At the top of a lifting column, something has to stop the carriage if it overruns, and hold the upper end of a cover strip.

Datum: the column's front face, its middle, and the level at which the buffers are mounted.
- Two buffers with 10 mm long M6 studs hang down, 10 mm out and 45 mm to each side. Together they pass on up to 3.3 kN upward.
- The strip's tab lies against the same level, with M4 screws 40 mm out and 22 mm to each side. The tab ends 48 mm out.
- The column is two tubes with 6 mm walls. Each has an M6 thread 88 mm from the middle, 10 mm up.
- Guide rails end 5 mm below the datum level. A cap's skirt comes down to 22 mm above it.
- It is fitted from the front, after the rails.
- 120 a year.

There are 22 mm under the cap's skirt, so a 20 mm plate fits flat and gives its full thickness to threads from below: M6 12 mm deep for the buffers, M4 9 mm deep for the strip. In 6061-T6 it is laser-cut to outline, then drilled and tapped in a jig.

The plan is a T. A nose 150 mm wide carries buffers and strip. Ears reach 100 mm to each side, over the column's tubes. They are only 14 mm deep, so that an M6 × 20 screw driven from the front fills the 6 mm tube wall with thread.

The ear is the bar's own weak section. One buffer's 1.65 kN acts 43 mm inboard of the screw, but where the ear meets the nose the lever is only 13 mm: 21 N m / 933 mm³ = 23 MPa. A 5.5 mm radius softens that corner. The nose ends 67 mm out, 19 mm past the strip's tab.

The two screws are weaker than the ear. Tightened to about 9 kN each, with a friction of 0.15, they grip with 2.7 kN. At 3.3 kN the bar therefore slips upward, by at most the 0.6 mm of play in its 6.6 mm holes, and stays clear of the cap's skirt. Then the screws bear: 1.65 kN / 20.1 mm² = 82 MPa in shear, which class 8.8 carries easily. After such a blow they are checked for tightness.

The part in FreeCAD (millimetres):

```python
"""Stop bar."""

import math
import FreeCAD as App
import Part
from FreeCAD import Vector

X, Z = Vector(1, 0, 0), Vector(0, 0, 1)
PITCH = {3: 0.5, 4: 0.7, 5: 0.8, 6: 1, 8: 1.25, 10: 1.5, 12: 1.75, 16: 2}
CLEAR = {3: 3.4, 4: 4.5, 5: 5.5, 6: 6.6, 8: 9, 10: 11, 12: 13.5}
COLUMN_FRONT = -150
COLUMN_W = 230
COLUMN_TUBE = 60
TUBE_Y = (COLUMN_W - COLUMN_TUBE) / 2
YOKE_W = 104
YOKE_GAP = 76
STRIP_X = -178
STRIP_TAB = 20
STOP_BAR_T = 20
STOP_BAR_W = 150
STOP_BAR_OUT = 67
STOP_EAR = 14
TOP_BUFFER_X, TOP_BUFFER_Y = COLUMN_FRONT - 10, (YOKE_W + YOKE_GAP) / 4  # the lift strikes the buffers with two prongs, 76 apart and 104 over all


def pair(half, middle=0):
    return (middle - half, middle + half)


def holes(shape, points, face, d, depth):
    """Holes that start at the points, in a face that looks along face."""
    for p in points:
        shape = shape.cut(Part.makeCylinder(d / 2, depth, p, -face))
    return shape


def tapped(shape, points, face, m, depth):
    """Blind tapped holes: the core drill goes three pitches past the thread."""
    core, drilled = m - PITCH[m], depth + 3 * PITCH[m]
    shape = holes(shape, points, face, m, depth)
    shape = holes(shape, points, face, core, drilled)
    for p in points:
        shape = shape.cut(Part.makeCone(core / 2, 0, core / 2 / math.tan(math.radians(59)), p - face * drilled, -face))
    return shape


def mirrored(half):
    """A closed outline from its half, mirrored about v = 0."""
    points = [Vector(u, v, 0) for u, v in [*half, *((u, -v) for u, v in reversed(half))]]
    return Part.makePolygon(points + [points[0]])


STOP_BAR_BOLTS = [Vector(0, y, STOP_BAR_T / 2) for y in pair(TUBE_Y + 3)]
STRIP_BOLTS = [Vector(STRIP_X - STRIP_TAB + 8 - COLUMN_FRONT, y, 0) for y in pair(22)]
TOP_BUFFERS = [Vector(TOP_BUFFER_X - COLUMN_FRONT, y, 0) for y in pair(TOP_BUFFER_Y)]

ear = TUBE_Y + 15
outline = mirrored([(0, ear), (-STOP_EAR, ear), (-STOP_EAR, STOP_BAR_W / 2), (-STOP_BAR_OUT, STOP_BAR_W / 2)])
bar = Part.Face(outline).extrude(Z * STOP_BAR_T)
corners = [e for e in bar.Edges if e.BoundBox.ZLength > STOP_BAR_T / 2 and abs(e.CenterOfMass.y) < STOP_BAR_W / 2 + 1]
bar = bar.makeFillet(5.5, corners)
bar = holes(bar, STOP_BAR_BOLTS, X, CLEAR[6], STOP_EAR)
bar = tapped(bar, TOP_BUFFERS, -Z, 6, 12)
bar = tapped(bar, STRIP_BOLTS, -Z, 4, 9)

result = bar
Part.show(result)
```
